Design the front ring that holds the glass of an underwater lamp. Take the lamp housing's front face as zero, forward positive.

The housing carries an outside thread, M64 × 1, from −8.5 to 0 mm. Behind it is a shoulder, 72 mm across, at −11 mm. The glass is a disc of 60 × 4 mm; it rests on an O-ring in the front face and should end up 0.1 mm clear of the metal. The light leaves a 50 mm reflector and must not be cut off.

Water at 5 m presses the glass inward with about 140 N, so the ring only has to keep it seated and protect its edge from the pipe wall. The glass is changed in the workshop, after months in grit. The yearly need is 300.

Round, threaded and made in hundreds: a turned part, in 6061 to keep weight off the front of the lamp.

The ring matches the 72 mm shoulder and stops 0.5 mm short of it, so it tightens on the glass and not on the housing. A 0.5 mm feeler in that gap sets a glass of exactly 4 mm 0.1 mm clear of the metal. Float glass varies by 0.2 mm either way, and a thick disc would be clamped on the metal, so measure each disc and make the feeler thicker or thinner by its difference from 4 mm. The thread ends in an undercut before the glass pocket, which is 60.3 mm wide to let the disc float. The lip overlaps the glass by (60 − 52) / 2 = 4 mm and is 2.9 mm thick. Its 52 mm opening clears the reflector, and the chamfered front edges shed knocks.

A thread full of grit needs a tool, so eight flutes round the rim take a hook spanner. They are 2 mm deep and 8 long from the front, and leave 1.8 mm of wall over the undercut.

The part in CadQuery (millimetres):

```python
"""Lamp bezel. Z runs forward from the lamp housing's back; the housing's front face, zero in the brief, lies at z = 65."""

import cadquery as cq

EDGE = 0.5
GLASS_PLAY = 0.1  # a glass floats on its O-ring
LAMP_D = 72
LAMP_BODY = 54
LAMP_FACE = 65
LAMP_L = 72
LAMP_FLUTES, LAMP_FLUTE = 8, (12, 2, 8)  # on the bezel: diameter, depth and length
LAMP_M = 64
LED_D = 50
LAMP_GLASS = (60, 4)


def groove(d_from, d_to, z_from, z_to):
    return cq.Workplane("XY", origin=(0, 0, z_from)).circle(d_to / 2).circle(d_from / 2).extrude(z_to - z_from)


start, glass = LAMP_BODY + 0.5, LAMP_FACE + GLASS_PLAY + LAMP_GLASS[1]
r_thread, r_outer = LAMP_M / 2, LAMP_D / 2
r_window, r_glass = (LED_D + 2) / 2, (LAMP_GLASS[0] + 0.3) / 2

bezel = (
    cq.Workplane("XZ")
    .polyline([
        (r_thread, start + 0.3), (r_thread + 0.3, start),
        (r_outer - EDGE, start), (r_outer, start + EDGE),
        (r_outer, LAMP_L - 2), (r_outer - 2, LAMP_L),
        (r_window + 1.5, LAMP_L), (r_window, LAMP_L - 1.5),
        (r_window, glass), (r_glass, glass),
        (r_glass, LAMP_FACE + 1.5), (r_thread, LAMP_FACE + 1.5),
    ])
    .close()
    .revolve(360, (0, 0, 0), (0, 1, 0))
)
bezel = bezel.cut(groove(LAMP_M - 1, LAMP_M + 0.4, LAMP_FACE - 1, LAMP_FACE + 1.5))

flutes = (  # for a hook spanner
    cq.Workplane("XY", origin=(0, 0, LAMP_L))
    .polarArray((LAMP_D + LAMP_FLUTE[0] - 2 * LAMP_FLUTE[1]) / 2, 0, 360, LAMP_FLUTES)
    .circle(LAMP_FLUTE[0] / 2)
    .extrude(-LAMP_FLUTE[2])
)

result = bezel.cut(flutes)
```
